The floor of a benchtop drying oven's cabinet carries a heavy chamber on one side and the electrics on the other. Measure x from the cabinet's middle, y back from its front face, heights from the floor's underside.

- Feet: M5 screws from below at x -130 and 260, y 35 and 345.
- Two chamber rails stand at x -32 and 168. Chamber, insulation and full trays are estimated at 49 kg, so each rail brings 240 N.
- Electrics tray: M4 screws from below at x -266 and -190, y 130 and 325. A 4 mm earth stud stands at x -255, y 95.
- The cabinet's sides are 588 mm apart inside. At the rear their rims reach in to x ±277.
- The front frame's back is at y 1.5. Its bay opening spans x -286 to -174, from height 17. A hinge plate behind it spans x 234 to 288, and the frame's right lip reaches back to y 18.
- Rear cover at y 379: M4 screws at x -190, 0 and 190, height 11.
- 1,200 a year.

The floor must carry the chamber between feet 390 mm apart and give the cabinet's walls something to be welded to. It is cut and folded from 2 mm DC01, then powder coated with the welded cabinet.

A flat 2 mm sheet would be too limp: 240 x 95 x (3 x 390² - 4 x 95²) / (24 x 210,000 x 249) gives a sag of nearly 8 mm. Lips 18 mm high stiffen all four edges; those at the front and sides are also the welding faces.

The front lip runs only from x -158 to 232, clear of the bay opening and the hinge plate, with a relief slot at each end. The right lip starts 18 mm further back than the left, where the frame's own lip comes down. The rear lip is 552 mm long and ends 1 mm from each side rim, so the cover lies on one level face. Its three 5.4 mm holes take press-in M4 nuts.

The 7 mm holes at the feet centre weld nuts.

The model, in CadQuery:

```python
"""Base."""

import cadquery as cq

REAR = (0, 1, 0)
FRONT = (0, -1, 0)
UP = (0, 0, 1)
SIDES = (-1, 1)
CLEAR = {3: 3.4, 4: 4.5, 5: 5.5, 6: 6.6, 8: 9, 10: 10.5, 12: 12.5, 16: 16.4, 20: 20.4}
CLINCH = {4: (5.4, 7.9, 2), 5: (6.4, 8.7, 2)}  # hole, body, high
WELD_NUT = {5: (7, 10, 4), 6: (8, 11, 5)}  # hole, flats, high
WIDTH, DEPTH, HEIGHT, FOOT_H = 590, 380, 438, 32
BOTTOM_Z, MID_Z, TOP_Z = FOOT_H, FOOT_H + HEIGHT / 2, FOOT_H + HEIGHT
SHELL_T = 1
BASE_T = 2
FRAME_T = 1.5
COVER_T = 1
LIP = 18  # folded edges of shell, base and frame
INNER_W = WIDTH - 2 * SHELL_T
BACK_Y = DEPTH - COVER_T
BASE_FRONT_LIP = (-158, 232)
FEET = [(x, y) for x in (-130, 260) for y in (35, 345)]  # under the chamber's side
COVER_SCREW_INSET = 11
COVER_SCREWS = [  # x, z
    *[(x, z) for z in (BOTTOM_Z + COVER_SCREW_INSET, TOP_Z - COVER_SCREW_INSET) for x in (-190, 0, 190)],
    *[(s * (WIDTH / 2 - COVER_SCREW_INSET), MID_Z + dz) for s in SIDES for dz in (-100, 100)],
]
TRAY_X = -228
TRAY_SCREWS = [(TRAY_X + s * 38, y) for s in SIDES for y in (130, 325)]
BASE_EARTH_AT = (-255, 95)


def fold(at, inward, leg):
    """The plane square to a bend, through the middle of its outer corner: x along the web, y along the leg."""
    return cq.Plane(origin=at, xDir=inward, normal=cq.Vector(inward).cross(cq.Vector(leg)))


def flange(edge, length, height, t, r=None):
    """A square bend and its leg; the web ends r + t short of the corner."""
    r = r or t
    return (
        cq.Workplane(edge)
        .moveTo(r + 1.5 * t, 0)
        .lineTo(r + t, 0)
        .tangentArcPoint((0, r + t), relative=False)
        .lineTo(0, height)
        .lineTo(t, height)
        .lineTo(t, r + t)
        .tangentArcPoint((r + t, t), relative=False)
        .lineTo(r + 1.5 * t, t)
        .close()
        .extrude(length / 2, both=True)
    )


def relief(edge, length, t):
    """What a web loses where a flange ends inside its edge: the bend's room and a slot at each end."""
    return (
        cq.Workplane(edge)
        .box(2 * t, t, length, centered=(False, False, True))
        .pushPoints([(0, 0, s * (length + t) / 2) for s in SIDES])
        .box(3 * t, t, t, centered=(False, False, True))
    )


t = BASE_T
front_lip = fold((sum(BASE_FRONT_LIP) / 2, FRAME_T, 0), REAR, UP), BASE_FRONT_LIP[1] - BASE_FRONT_LIP[0]
length = BACK_Y - 2 * t - FRAME_T
base = (
    cq.Workplane("XY", origin=(0, FRAME_T + length / 2, 0))
    .box(INNER_W - 4 * t, length, t, centered=(True, True, False))
    .cut(relief(*front_lip, t))
    .union(flange(*front_lip, LIP, t))
    .union(flange(fold((0, BACK_Y, 0), FRONT, UP), WIDTH - 2 * LIP - 2, LIP, t))
)
for s, short in zip(SIDES, (0, LIP)):  # on the hinges' side the frame's lip comes down to the floor
    side = fold((s * INNER_W / 2, FRAME_T + (length + short) / 2, 0), (-s, 0, 0), UP)
    base = base.union(flange(side, length - short, LIP, t))

base = (
    base.copyWorkplane(cq.Workplane("XY", origin=(0, 0, t)))
    .pushPoints(FEET)
    .hole(WELD_NUT[5][0])
    .pushPoints(TRAY_SCREWS)
    .hole(CLEAR[4])
    .pushPoints([BASE_EARTH_AT])
    .hole(4)
    .copyWorkplane(cq.Workplane("XZ", origin=(0, BACK_Y, 0)))
    .pushPoints([(x, z - BOTTOM_Z) for x, z in COVER_SCREWS[:3]])
    .circle(CLINCH[4][0] / 2)
    .cutBlind(t)
)

result = base
```
